- Job: keep the wiring on a network card's underside from touching the bay's bare metal floor. The card carries 12 V.
- Measure from the board's socket edge and its underside. The board is 76 mm wide and 115 mm long.
- Guides take 2.75 mm of each long edge. The socket needs the first 6 mm.
- Four plastic pin tips hang 1.5 mm below the board, 19 mm either side of centre, at 17 and 53 mm.
- Nothing may hang more than 2 mm below the board. From 102.5 mm on, a steel flange leaves only 1.1 mm; from 106.5 mm its screw seats touch the board.
- Air reaches 55 °C, and the material must be self-extinguishing (V0).
- 20,000 a year, fitted after soldering.

The gap decides the thickness. The steel flange leaves only 1.1 mm, and the pin tips should stay the lowest points, so I use a thin film: 0.25 mm polycarbonate, V0 grade. It is flat and stuck to the board over its whole face, with a 6 mm hole round each pin tip. With 0.05 mm of adhesive it hangs 0.3 mm, and the tips, 1.5 mm long, keep the floor from reaching the board through the holes.

A film creased into a tray that passes under the tips would need no holes, but it misses the 2 mm limit. With its inner face 0.2 mm clear of the tips, its outer face runs just under 2 mm below the board. Then 0.05 mm tape under its lands lowers it to 2.03 mm, and its own weight sags the 90 mm span by 0.14 mm or more, to at least 2.17 mm. Heat is worse: at 55 °C such a film grows about 0.15 mm more than the board between its taped lands, enough to bow it some 2 mm, and a shallower tray would bow as much. Stuck down all over, the flat film has no free span to sag or bow.

The film starts at 6.3 mm, behind the socket. It passes over the steel flange with 0.8 mm to spare and ends at 106 mm, short of the screw seats.

The width is 70.5 mm, which leaves the guides their 2.75 mm a side with nothing spare. A steel-rule die cuts the outline and the four holes. The film comes with the adhesive on its upper face, and is pressed on after soldering with its holes over the pin tips.

The part in OpenSCAD (millimetres):

```openscad
// Insulator. y runs from the board's socket edge, z from the board's top face, 1.6 mm above its underside.

$fn = 96;

board_t = 1.6;
film_w = 70.5;
film_t = 0.25;
film_ys = [6.3, 106];  // its two ends
pin_tips = [for (x = [-19, 19], y = [17, 53]) [x, y]];
tip_hole = 6;

// flat against the board's underside; the 0.05 mm of adhesive between them isn't drawn
module film() {
    translate([-film_w / 2, film_ys[0]])
        square([film_w, film_ys[1] - film_ys[0]]);
}

// room for the pin tips
module holes() {
    for (p = pin_tips)
        translate(p)
            circle(d = tip_hole);
}

translate([0, 0, -board_t - film_t])
    linear_extrude(height = film_t)
        difference() {
            film();
            holes();
        }
```
